A camera looks out through the rover's front panel, and its window needs a frame that keeps sand out. One is needed.

Datum: the panel's outer face and the lens axis. The panel is 1.5 thick with a 44 mm hole. The window is a disc, 60 across and 5 thick. It lies on a foam ring 3 thick, which should be squeezed to 2 against the panel. Three M4 x 14 screws on a 68 mm circle come from inside, through the camera's 3 mm flange and the panel, so they hold camera and frame together.

The camera weighs 210 g and sees 45 degrees to every side from a point on the axis at the panel's inner face. No glare from the frame, please. Sand, sun and dust.

The screws set the ring's width. On a 68 mm circle they need material on both sides, between the 60.4 mm window recess and a 76 mm outside. The M4 threads are 12 deep and closed at the front, so no sand gets in and no screw shows. The screws use 9.5 mm of them.

The recess is 7 deep: 2 for the squeezed foam and 5 for the window. A lip of 56 mm bore then holds the window from outside.

The ring stands 20 high and shades the window. Its mouth opens to 60 mm, which lets the lens see atan(30 / 21.5) = 54 degrees to each side, more than the 45 asked.

Black acetal doesn't glare, holds threads for light loads and needs no coating. The ring is turned from bar, then tapped from behind.

The model, in OpenSCAD:

```openscad
// Port bezel.

$fn = 192;
eps = 0.01;

PORT_D = 76;
PORT_L = 20;
PORT_BORE = 56;
PORT_PCD = 68;
WINDOW_D = 60;
WINDOW_T = 5;
PORT_GASKET_FITTED = 2;
PITCH = 0.7;      // M4
TAP_DRILL = 3.3;  // M4
DRILL_POINT = tan(31);

WINDOW_SEAT = PORT_GASKET_FITTED + WINDOW_T;
PORT_CHAMFER = 1.5;

// A hole finished to size d over its depth, in a pilot hole that runs on and ends in the drill's point.
// It goes up from z = 0.
module blind(d, depth, pilot, run_on) {
    end = depth + run_on;
    rotate_extrude()
        polygon([
            [0, -eps],
            [d / 2, -eps],
            [d / 2, depth],
            [pilot / 2, depth],
            [pilot / 2, end],
            [0, end + pilot / 2 * DRILL_POINT]
        ]);
}

module tapped(size, depth) {
    blind(size, depth, TAP_DRILL, 2 * PITCH);
}

module ring_of(pcd, count, start = 0) {
    for (k = [0 : count - 1])
        rotate([0, 0, start + 360 * k / count])
            translate([pcd / 2, 0, 0])
                children();
}

module port_bezel() {
    rotate_extrude()
        polygon([
            [(WINDOW_D + 0.4) / 2, 0],
            [PORT_D / 2, 0],
            [PORT_D / 2, PORT_L - PORT_CHAMFER],
            [PORT_D / 2 - PORT_CHAMFER, PORT_L],
            [(PORT_BORE + 4) / 2, PORT_L],
            [PORT_BORE / 2, PORT_L - 8],
            [PORT_BORE / 2, WINDOW_SEAT],
            [(WINDOW_D + 0.4) / 2, WINDOW_SEAT]
        ]);
}

difference() {
    port_bezel();
    ring_of(PORT_PCD, 3, 90)
        tapped(4, 12);
}
```
